- Holds a boot's heel and ties it to the ankle joint of a leg frame. One shape should serve both feet.
- Datum: floor, middle of the heel.
- Boot heel: 90 mm wide.
- Under it: a 5 mm tread that reaches 64 mm to the outer side, cut away 37 mm wide from 14 ahead and from 14 behind to its ends; and, running forward from 15 ahead, a sole strip 36 mm wide with its top at height 8 and its corners rounded 6 mm. Its clamp has three M3 threads, 25 forward, at 0 and ±12 across.
- Outer side: a 12 mm ankle plate with M5 screws at ±16, height 23, and at 0, height 44. The joint's ball is 82 out, 25 up.
- Two 25 mm straps each side leave 15 ahead and 15 behind, at height 54, rising at 36°.
- Load: 1,000 N down at the ball. The ankle plate stands on the tread.
- Mud, stones. 200 a year.

A U of 6 mm 5052-H32, laser cut and bent at 9 mm inner radius, gives both uprights and floor in one piece; this alloy takes the bend. It is 92 mm wide inside, but flat over only 92 − 2 × 9 = 74 mm. On the bare floor, a square-edged heel 90 mm wide would ride on the bends, 9 − √(9² − 8²) = 4.9 mm up. So a separate pad of firm rubber, 74 × 66 mm and 6 mm thick, is glued on the floor, with 8 mm holes over the six screw holes. At its top the U is 91 mm wide, and the heel stands flat, with 6 − 4.9 = 1.1 mm for the rubber to give.

The ankle plate leads the load to the ground, but the ball is 18 mm outside the tread. The heel must press with 1,000 × 18 / 64 = 281 N to balance it. At the upright that is 281 × 46 mm = 12.9 N m, over 66 × 6² / 6 = 396 mm³: 33 MPa.

Recesses 3 mm deep are milled under both ends, with countersunk holes, so screws lie flush under the boot. Turned end for end, the stirrup fits the other foot: the strip uses the front recess, and the rear holes drain the heel. Only the outer upright has the three M5 threads. The strap slots, 27 × 4.5 mm, are square to the pull.

The model, in CadQuery:

```python
"""Heel stirrup. Turned end for end, it serves the other foot: the sole strip lies in whichever recess is in front, and the other's holes drain the heel."""

import cadquery as cq

CLEAR = {3: 3.4, 4: 4.5, 5: 5.5, 6: 6.6, 8: 9.0}
SINK = 2.24  # ISO 10642 head, in diameters
SOLE_TOP = 11  # ground to the top of the stirrup's floor; a separate 6 mm rubber pad, glued on it, keeps the heel off the bends
STIRRUP_T, STIRRUP_HALF, STIRRUP_R, STIRRUP_L = 6, 46, 9, 66
STRAP_SLOPE, STRAP_SLOT_AT, STIRRUP_SLOT = 36, (15, 54), (27, 4.5)
UPRIGHT = [(33, 20, 4), (25, 34, 3), (33.5, 41, 2), (10.5, 72, 3)]
ANKLE_SCREWS = [(-16, 23), (16, 23), (0, 44)]
TOE_T = 3  # what is left of the stirrup's floor over each recess
STRIP_W = 36
STRIP_OVER = 10
CLAMP_SCREWS = [(0, y) for y in (-12, 0, 12)]
HEEL_CLAMP_X = 25
RECESS_W, RECESS_FROM, RECESS_CORNER = STRIP_W + 1, HEEL_CLAMP_X - STRIP_OVER - 1, 4.5  # for strip and clamp, under the stirrup and in the treads
STRIP_TOP = SOLE_TOP - TOE_T


def outline(corners):
    """A polygon through (x, y), or (x, y, radius) where the corner is rounded."""
    points = [c[:2] for c in corners]
    shape = cq.Sketch().polygon(points + points[:1])
    for x, y, *radius in corners:
        if radius:
            corner = cq.selectors.NearestToPointSelector((x, y, 0))
            shape = shape.reset().vertices(corner).fillet(radius[0])
    return shape.reset()


def both_sides(half):
    """The mirror image of a row of points, then the row itself."""
    return [(-x, *rest) for x, *rest in reversed(half)] + list(half)


HEEL_SCREWS = [(HEEL_CLAMP_X + x, y) for x, y in CLAMP_SCREWS]


def heel_recesses():
    return (
        cq.Workplane("XY")
        .pushPoints(both_sides([(RECESS_FROM + STIRRUP_L / 2, 0)]))
        .rect(STIRRUP_L, RECESS_W)
        .extrude(STRIP_TOP)
        .edges("|Z")
        .fillet(RECESS_CORNER)
    )


def stirrup_blank():
    """The stirrup as it is cut and bent."""
    top = UPRIGHT[-1][1]
    outer = STIRRUP_HALF + STIRRUP_T
    bend_y, bend_z = STIRRUP_HALF - STIRRUP_R, SOLE_TOP + STIRRUP_R
    channel = (
        cq.Workplane("YZ")
        .moveTo(-outer, top)
        .lineTo(-outer, bend_z)
        .tangentArcPoint((-bend_y, SOLE_TOP - STIRRUP_T), relative=False)
        .lineTo(bend_y, SOLE_TOP - STIRRUP_T)
        .tangentArcPoint((outer, bend_z), relative=False)
        .lineTo(outer, top)
        .lineTo(STIRRUP_HALF, top)
        .lineTo(STIRRUP_HALF, bend_z)
        .tangentArcPoint((bend_y, SOLE_TOP), relative=False)
        .lineTo(-bend_y, SOLE_TOP)
        .tangentArcPoint((-STIRRUP_HALF, bend_z), relative=False)
        .lineTo(-STIRRUP_HALF, top)
        .close()
        .extrude(STIRRUP_L / 2 + 1, both=True)
    )
    blank = channel.intersect(
        cq.Workplane("XZ")
        .placeSketch(outline(both_sides([(STIRRUP_L / 2, 0), *UPRIGHT])))
        .extrude(outer + 1, both=True)
    )
    for k in (1, -1):
        blank = blank.cut(
            cq.Workplane("XZ")
            .transformed(
                offset=(k * STRAP_SLOT_AT[0], STRAP_SLOT_AT[1], 0),
                rotate=(0, 0, k * (90 + STRAP_SLOPE)),
            )
            .rect(*STIRRUP_SLOT)
            .extrude(outer + 1, both=True)
            .edges("|Y")
            .fillet(1)
        )
    return blank


ankle_holes = (
    cq.Workplane("XZ", origin=(0, -STIRRUP_HALF, 0))
    .pushPoints(ANKLE_SCREWS)
    .circle(5 / 2)
    .extrude(STIRRUP_T)
)

result = (
    stirrup_blank()
    .cut(ankle_holes)
    .cut(heel_recesses())
    .copyWorkplane(cq.Workplane("XY", origin=(0, 0, SOLE_TOP)))
    .pushPoints(both_sides(HEEL_SCREWS))
    .cskHole(CLEAR[3], SINK * 3, 90)
)
```
